A floor cleaning robot carries its battery in a well that opens downward. This part closes the well and holds the pack up.

Datum: the middle of the pack; x across, y ahead.
- Pack: 240 × 80 mm, 4.4 kg, its underside flush with the steel base plate round the well.
- Foam above the pack pushes it down with 30 N.
- The base plate's opening is 242 mm wide. It ends at y 41 in front and runs on open to the rear.
- Four M3 threads in the moulded chassis above the plate, at x ±130, y −27 and +28. Moulding shrinkage may shift each by 0.3 mm.
- Room: x ±140, y −45 to +49, and 6 mm below the plate.
- Wet floors and grit; removed by dealers with a screwdriver.
- 2,000 a year.

The hatch must carry 43 N of battery and 30 N of foam between screws 260 mm apart. I make it a flat plate of mild steel, 274 × 89 × 2 mm, laser-cut and zinc plated against the wet. It needs no bend and no tool of its own.

Taken as a beam on its end screws, it sees 73 × 260 / 8 = 2,370 N mm. Its section modulus is 89 × 2² / 6 = 59 mm³, so the stress is 40 MPa. It would sag by at most 1.4 mm, and less as the foam relaxes.

The plate overlaps the base plate by 16 mm at each end, where the screws are, and by 4 mm in front. The four holes are 3.8 mm: 0.4 mm of play all round an M3 screw covers the 0.3 mm of shrinkage. The corners have a radius of 6 mm, so that they don't catch hands or cloths.

The model, in build123d:

```python
"""Battery hatch. The middle of the pack lies at x = 0, y = 112; z = 0 is the hatch's underside."""

import math
from build123d import *

WIDE_HOLE = 3.8
BATTERY = (-120, 120, 72, 152)
HATCH_SCREWS = [(-130, 85), (130, 85), (-130, 140), (130, 140)]


def poly(points, r=0):
    face = Face(Wire.make_polygon([(x, y, 0) for x, y in points]))
    face = face if face.normal_at().Z > 0 else Face(Wire.make_polygon([(x, y, 0) for x, y in points[::-1]]))
    return face.fillet_2d(r, face.vertices()) if r else face


def rect(x0, x1, y0, y1, r=0):
    return poly([(x0, y0), (x1, y0), (x1, y1), (x0, y1)], r)


def disc(d, at=(0, 0)):
    return Face(Wire.make_circle(d / 2, Plane((*at, 0))))


def discs(d, points):
    return [disc(d, p) for p in points]


def prisms(sketch, z0, z1, taper=0, on=Plane.XY):
    """Each face of the sketch from height z0 to z1, narrowing by the taper."""
    out, root = [], on.offset(z0)
    for face in [f for s in (sketch if isinstance(sketch, list) else [sketch]) for f in s.faces()]:
        body = Solid.extrude(root * face, on.z_dir * (z1 - z0))
        if taper:
            sides = [f for f in body.faces() if abs(f.normal_at().dot(on.z_dir)) < 0.5]
            body = body.draft(sides, Plane(root.origin, z_dir=on.z_dir * math.copysign(1, z1 - z0)), taper)
        out.append(body)
    return out


def pad(sketch, z0, z1, taper=0, on=Plane.XY):
    add(prisms(sketch, z0, z1, taper, on))


HATCH_T = 2

x0, x1, y0, y1 = BATTERY
with BuildPart() as hatch:
    pad(rect(x0 - 17, x1 + 17, y0 - 4, y1 + 5, 6) - discs(WIDE_HOLE, HATCH_SCREWS), 0, HATCH_T)

result = hatch.part
```
